On top of a drone motor's rotor, this piece joins the magnet ring to shaft and propeller at up to 6,200 rpm. Measured up from the motor's seat, the ring has a 38.6 mm bore and ends at 21 mm with magnets up to 18.5 mm inside it, the upper bearing's inner ring, 7.6 mm across, ends at 18.5 mm, the windings reach 20.9 mm within a radius of 16.2 mm, and the propeller's 19 mm hub sits at 29 mm with two M3 screws 12 mm apart. The 5 mm shaft comes in from above and has a head 6.4 mm across and 1 mm thick, which must lie below the hub; the propeller pulls with 25 N and takes 0.5 N m, the windings need cooling air, and 600 are built a year.

Propeller seat, shaft bore and ring spigot must run true to each other, so I turn them in one chucking from 6061 bar. Aluminium keeps the spinning mass low.

The spigot is 38.56 mm across and reaches 2.3 mm into the ring, stopping 0.2 mm above the magnets. A 42 mm rim rests on the ring's end. Inside, the roof is at 22.5 mm, which clears the windings by 1.6 mm. A 7.2 mm boss runs down to the bearing's inner ring and guides the shaft below its press fit.

A 6.6 mm recess in the top takes the shaft's head 0.2 mm below the hub. Thrust therefore pushes on the head and doesn't rely on the press fit. Two M3 threads go through 6.5 mm of metal; 0.5 N m over 12 mm loads each screw with 42 N. Four curved vents, 6.5 mm wide, open the roof over the windings and leave four spokes.

The part in FreeCAD (millimetres):

```python
"""Bell."""

import math

import FreeCAD as App
import Part
from FreeCAD import Vector

MOTOR_D = 42
BEARING_BORE = 5
STATOR_D = 35
STATOR_Z = 8.5
STATOR_H = 10
STATOR_TOP = STATOR_Z + STATOR_H
MAGNET_T = 1.5
AIR_GAP = 0.3
RING_BORE = STATOR_D + 2 * (AIR_GAP + MAGNET_T)  # leaves the steel behind the magnets thick enough to carry their flux unsaturated
RING_TOP = 21
SPIGOT_BORE = 36
BOND = 0.04  # play of a bonded round seat
BELL_ROOF, BELL_TOP, BELL_RIM_H = 22.5, 29, 1
VENT_R, VENT_W, VENT_ARC = 14, 6.5, 44
BOSS_D = 7.2
HEAD_D, HEAD_T, HEAD_PLAY = 6.4, 1, 0.2
PROP_SCREWS = 12
HUB_D = 19

Z = Vector(0, 0, 1)


def turned(*profile):
    """A body of revolution about z through (diameter, height) points."""
    points = [Vector(d / 2, 0, z) for d, z in profile]
    face = Part.Face(Part.makePolygon(points + points[:1]))
    return face.revolve(Vector(0, 0, 0), Z, 360)


def arc_slot(radius, width, angle, z, height):
    """A round-ended slot along an arc about z, centred on +x."""
    a = math.radians(angle / 2)
    inner, outer = radius - width / 2, radius + width / 2

    def at(r, t, along=0):
        return Vector(r * math.cos(t) - along * math.sin(t), r * math.sin(t) + along * math.cos(t), z)

    edges = [
        Part.Arc(at(outer, -a), at(outer, 0), at(outer, a)).toShape(),
        Part.Arc(at(outer, a), at(radius, a, width / 2), at(inner, a)).toShape(),
        Part.Arc(at(inner, a), at(inner, 0), at(inner, -a)).toShape(),
        Part.Arc(at(inner, -a), at(radius, -a, -width / 2), at(outer, -a)).toShape(),
    ]
    return Part.Face(Part.Wire(edges)).extrude(Vector(0, 0, height))


BELL_OUTSIDE = [(RING_BORE - 0.6, STATOR_TOP + 0.2), (RING_BORE - BOND, STATOR_TOP + 0.5), (RING_BORE - BOND, RING_TOP), (MOTOR_D, RING_TOP), (MOTOR_D, RING_TOP + BELL_RIM_H),
                (MOTOR_D - 5, 24.5), (HUB_D + 3, 26.5), (HUB_D, BELL_TOP)]
HEAD_Z = BELL_TOP - HEAD_PLAY - HEAD_T
BELL_BORE = [(HEAD_D + HEAD_PLAY, BELL_TOP), (HEAD_D + HEAD_PLAY, HEAD_Z), (BEARING_BORE + 0.6, HEAD_Z), (BEARING_BORE, HEAD_Z - 0.3), (BEARING_BORE, STATOR_TOP)]
BELL_INSIDE = [*BELL_BORE, (BOSS_D, STATOR_TOP), (BOSS_D, BELL_ROOF), (SPIGOT_BORE, BELL_ROOF), (SPIGOT_BORE, STATOR_TOP + 0.2)]

bell = turned(*BELL_OUTSIDE, *BELL_INSIDE)

cut_z = BELL_ROOF - 1
cut_h = BELL_TOP + 1 - cut_z
vent = arc_slot(VENT_R, VENT_W, VENT_ARC, cut_z, cut_h)
for angle in (45, 135, 225, 315):
    bell = bell.cut(vent.rotated(Vector(0, 0, 0), Z, angle))
for x in (-PROP_SCREWS / 2, PROP_SCREWS / 2):
    bell = bell.cut(Part.makeCylinder(3 / 2, cut_h, Vector(x, 0, cut_z)))

result = bell
Part.show(result)
```
